Six microplates of 127.76 x 85.48 mm, in two columns of three, ride on a laboratory rocker that tips them 15° each way, up to 70 times a minute, about an axis 51 mm below this platform; it carries up to 4.5 kg with its centre 80 mm off the middle, on a loose rubber mat of 254 x 294 mm, 9.5 mm high over its dimples. Underneath, it rests on a 211 mm disc with four M4 threads at a 50 mm radius, on the x and y axes; ten strap anchors with 6 mm bodies face outward, 11.5 mm above its underside, at x ±71 in front and behind and at y 0 and ±95 on each side, and their screws stand out 13 mm. Swinging, all this must stay within 360 mm of width; surfaces meet spills and 70% ethanol, and 1,500 are built a year.

Every gram here is swung to and fro, so I cut and bend the tray from 3 mm aluminium sheet. It has about 290 cm³ of metal; in steel it would weigh 290 x (7.85 - 2.68) = 1,500 g more.

- **Floor:** 260 x 300 mm between the lips. Two plates side by side take 255.5 mm. The bends have a 3 mm inside radius, which leaves 254 x 294 mm flat for the mat.
- **Lips:** 19 mm high overall, so they stand 6.5 mm above the mat's dimples and stop a sliding plate. Ten 6 mm holes in them take the strap anchors. They start only 2.5 mm above the bend, which would pull finished holes oval, so they are cut small in the flat sheet and drilled to 6 mm after bending.
- **Corners:** left open, so the lips fold without welding. A spill runs out there instead of staying in the tray. The lips' ends are rounded to 4 mm.
- **Mounting:** four countersunk holes keep the screw heads below the mat. When level, a load 80 mm off centre still lies over the disc.

The part in build123d (millimetres):

```python
"""Tray."""

from build123d import *

TRAY_W = 266
TRAY_L = 306
TRAY_H = 19
TRAY_T = 3
TRAY_GAP = 12
LIP_R = 4
BEND_R, TRAY_SCREW_R = 3, 50
STRAP_X = 71
STRAP_Y = 95
STRAP_Z = 11.5
STRAP_POST_D = 6
M4 = 4.5
SINK_D = 9
TO_FRONT = Rot(90, 0, 0)
TRAY_SCREWS = [p.position for p in PolarLocations(TRAY_SCREW_R, 4)]
STRAP_POSTS = [Rot(0, 0, turn) * Pos(along, -across / 2 + TRAY_T, STRAP_Z) * TO_FRONT
               for turn, across, row in ((0, TRAY_L, (-STRAP_X, STRAP_X)), (90, TRAY_W, (-STRAP_Y, 0, STRAP_Y)), (180, TRAY_L, (-STRAP_X, STRAP_X)), (270, TRAY_W, (-STRAP_Y, 0, STRAP_Y))) for along in row]


def lip_section(width):
    """The tray's section between two opposite lips."""
    with BuildSketch() as section:
        with Locations((0, TRAY_H)):
            RectangleRounded(width, 2 * TRAY_H, BEND_R + TRAY_T)
            RectangleRounded(width - 2 * TRAY_T, 2 * (TRAY_H - TRAY_T), BEND_R, mode=Mode.SUBTRACT)
        Rectangle(width, 2 * TRAY_H, mode=Mode.INTERSECT)
    return section.sketch


x, y, bend = TRAY_W / 2, TRAY_L / 2, BEND_R + TRAY_T
with BuildPart() as tray:
    extrude(Plane.XZ * lip_section(TRAY_W), y - TRAY_GAP, both=True)
    extrude(Plane.YZ * lip_section(TRAY_L), x - TRAY_GAP, both=True)
    with BuildSketch() as floor:
        Rectangle(2 * (x - bend), 2 * (y - bend))
        chamfer(floor.vertices(), TRAY_GAP - bend)
    extrude(amount=TRAY_T)
    fillet([e for e in tray.edges().group_by(Axis.Z)[-1] if e.length < 2 * TRAY_T], LIP_R)
    with Locations(*STRAP_POSTS):
        Hole(STRAP_POST_D / 2, TRAY_T + 1)
    with Locations((0, 0, TRAY_T)), Locations(*TRAY_SCREWS):
        CounterSinkHole(M4 / 2, SINK_D / 2, TRAY_T, 90)

result = tray.part
```
